Two contact faces on a mowing robot's nose take 2 A at 29 V from sprung contacts in its dock, 74 mm apart on a level line. The robot may arrive 20 mm off to either side and 3 mm off in height. Each face sits on a plastic ledge 146 mm wide and 14.2 mm high, with a front wall 2.5 mm thick and a hollow 9 mm high behind it, where a push-on lead contact must find a hold; rain, clippings and daily rubbing are normal, and 60,000 are needed a year.

Sideways error sets the length. A strip 62 mm long keeps 57 mm flat between its bends, so a contact may land 28 mm off, and the two strips still stand 12 mm apart. A width of 8 mm allows 4 mm up or down.

Type 304 stainless steel stands rain and rubbing without a plating that would wear through. At 1.2 mm it is stiff enough to push in by its face. It is stamped and bent in a progressive die, with an inner bend radius equal to the thickness.

Both ends turn back as 12.5 mm legs through slots in the ledge. Barbs, 0.4 mm proud on each edge, catch 2.7 mm behind the ledge's front, just past the 2.5 mm wall, so no screw is needed. The legs reach 10 mm beyond the wall, and the lead's contact pushes on there. Common push-on contacts take a tab 4.8 or 6.3 mm wide and 0.8 mm thick; a plain leg, 8 mm wide and 1.2 mm thick, would take neither, and at 11 mm long it would have only 5 mm behind its barbs. So each leg ends, behind its barbs, in a tab 4.8 mm wide and 6.5 mm long, coined to 0.8 mm. Both legs have one, so the strip can't go in the wrong way round.

The leads go on the two inner legs. When the robot is lifted, its front caster drops, and the caster's washer passes about 13 mm behind the roots of those tabs, too near for a straight contact and the bend of its lead. The lead's designer is therefore asked for a flag contact, with its lead leaving upward.

The model, in build123d:

```python
"""Charging strip."""

import math
from build123d import *

def tan(degrees):
    return math.tan(math.radians(degrees))


STRIP_LENGTH, STRIP_WIDTH, STRIP_LEG, STRIP_T = 62, 8, 6, 1.2  # the leg as far as its tab
STRIP_BARB = 0.4
STRIP_BARB_Y = (-2.7, -6)
STRIP_TAB = (4.8, 6.5, 0.8)  # width, length and thickness of the tab on each leg, for the lead's push-on contact


def outline(corners, z=0, inset=0):
    """A closed wire at height z through corners (x, y, radius); inset moves its sides inward, all alike or each by its own."""
    n = len(corners)
    insets = inset if isinstance(inset, list) else [inset] * n
    points = [Vector(c[0], c[1], z) for c in corners]
    sense = math.copysign(1, sum(points[k - 1].cross(points[k]).Z for k in range(n)))
    ways = [(points[(k + 1) % n] - points[k]).normalized() for k in range(n)]
    turns = [math.atan2(ways[k - 1].cross(ways[k]).Z, ways[k - 1].dot(ways[k])) for k in range(n)]
    slant = [math.tan(abs(t) / 2) for t in turns]

    def fitted(at, radii):
        """Radii that leave a little of each side straight."""
        need = [r * s for r, s in zip(radii, slant)]
        room = [(at[(k + 1) % n] - at[k]).length * 0.96 for k in range(n)]
        share = lambda k, other, side: max(room[side] / 2, room[side] - need[other])
        return [min(need[k], share(k, k - 1, k - 1), share(k, (k + 1) % n, k)) / slant[k] for k in range(n)]

    radii = fitted(points, [c[2] if len(c) > 2 else 0 for c in corners])
    points = [p + (ways[k - 1] * insets[k] - ways[k] * insets[k - 1]) * (-sense / math.sin(turns[k])) for k, p in enumerate(points)]
    radii = [r and max(r - math.copysign(1, t * sense) * (insets[k - 1] + insets[k]) / 2, 0.3) for k, (r, t) in enumerate(zip(radii, turns))]
    if len(set(insets)) > 1:
        radii = fitted(points, radii)
    edges = []
    for k in range(n):
        j = (k + 1) % n
        start, end = points[k] + ways[k] * radii[k] * slant[k], points[j] - ways[k] * radii[j] * slant[j]
        edges.append(Edge.make_line(start, end))
        if radii[j]:
            edges.append(Edge.make_tangent_arc(end, ways[k], points[j] + ways[j] * radii[j] * slant[j]))
    return Wire(edges)


def prism(corners, z0, z1, draft=0, inset=0, base=None, on=Plane.XY):
    """A solid from z0 to z1 that has its outline at z0 (or at base) and narrows toward z1 by draft degrees, one angle or one for each side."""
    base = z0 if base is None else base
    drafts = draft if isinstance(draft, list) else [draft] * len(corners)
    rings = [outline(corners, z, [inset + (z - base) * math.copysign(1, z1 - z0) * tan(d) for d in drafts]) for z in (z0, z1)]
    solid = Solid.make_loft(rings, ruled=True) if any(drafts) else Solid.extrude(Face(rings[0]), (0, 0, z1 - z0))
    return solid.moved(on.location)


def strip_form(tight=0):
    """A flat U: the face lies on y = 0, its legs point to -y; tight gives the slots that grip it."""
    half, t, bend = STRIP_LENGTH / 2, STRIP_T, 0 if tight else 2 * STRIP_T
    corners = [(half, -STRIP_LEG), (half, t, bend), (-half, t, bend), (-half, -STRIP_LEG), (t - half, -STRIP_LEG), (t - half, 0, t), (half - t, 0, t), (half - t, -STRIP_LEG)]
    return prism(corners, tight - STRIP_WIDTH / 2, STRIP_WIDTH / 2 - tight, 0, tight)


(catch, lead_in), edge = STRIP_BARB_Y, STRIP_WIDTH / 2
tab_edge, tab_end, tab_t = STRIP_TAB[0] / 2, -STRIP_LEG - STRIP_TAB[1], STRIP_TAB[2]
with BuildPart() as strip:
    add(strip_form())
    for x in (-STRIP_LENGTH / 2, STRIP_LENGTH / 2 - STRIP_T):
        add(prism([(catch, -edge - STRIP_BARB), (catch, edge + STRIP_BARB), (lead_in, edge), (lead_in, -edge)], x, x + STRIP_T, on=Plane.YZ))
        tab = [(1 - STRIP_LEG, -tab_edge), (1 - STRIP_LEG, tab_edge), (tab_end, tab_edge, 1), (tab_end, -tab_edge, 1)]  # rooted 1 mm inside the leg
        add(prism(tab, x + (STRIP_T - tab_t) / 2, x + (STRIP_T + tab_t) / 2, on=Plane.YZ))

result = strip.part
```
